- Plain bearing at the undriven end of a camera's tilt shaft, open to the sea.
- The shaft is a ground stainless bar of 15.96 mm.
- It runs through an aluminium hanger 25 mm thick with a 22 mm bore, chamfered on the camera's side.
- Datum: the hanger's face toward the camera. The camera's cradle turns 2 mm away from it and must not rub on the hanger.
- Load: camera and lamps weigh about 6 kg; with a 3 g snatch take 180 N on this end.
- Motion: 120° of swing at 15°/s, now and then.
- Seawater with some silt, no grease. One needed a year.

Salt water rules out plain steel and grease, and the load is small: 180 N over 16 × 25 mm is 0.45 MPa. Acetal runs on stainless steel with only water between them, and it keeps the bar and the aluminium hanger apart. One piece is turned from rod.

The outside is 22.08 mm, a light press in the 22 mm bore, with a 0.6 mm chamfer to start it. The bore is 16.2 mm. Even if it closes by the whole 0.08 mm of the press, 0.16 mm stays free round the shaft.

A collar 30 mm across and 1.7 mm thick fills most of the 2 mm gap. It leaves 0.3 mm of play, and the cradle meets plastic before it can reach the hanger.

The model, in build123d:

```python
"""Tilt bush. z = 0 is the hanger's face away from the camera; the datum, its face toward the camera, is at z = 25, under the collar."""

from build123d import *

BAR_D = 16
TILT_GAP = 2
HANGER_T = 25
BUSH_D = 22


def outline(*corners):
    """A sketch through corners (x, y); a third value rounds that corner, or breaks it if negative."""
    points = [c[:2] for c in corners]
    turning = sum(a[0] * b[1] - a[1] * b[0] for a, b in zip(points, points[1:] + points[:1]))
    with BuildSketch() as shape:
        Polygon(*(points if turning > 0 else points[::-1]), align=None)
        for x, y, size in (c for c in corners if len(c) > 2):
            corner = shape.vertices().sort_by_distance((x, y))[0]
            fillet(corner, size) if size > 0 else chamfer(corner, -size)
    return shape.sketch


def section(*corners):
    """The half section of a turned piece, from corners (diameter, z)."""
    return Plane.XZ * outline(*[(d / 2, *rest) for d, *rest in corners])


collar = TILT_GAP - 0.3
with BuildPart() as bush:
    revolve(section((BAR_D + 0.2, 0, -0.4), (BUSH_D + 0.08, 0, -0.6), (BUSH_D + 0.08, HANGER_T), (30, HANGER_T), (30, HANGER_T + collar), (BAR_D + 0.2, HANGER_T + collar, -0.4)))

result = bush.part
```
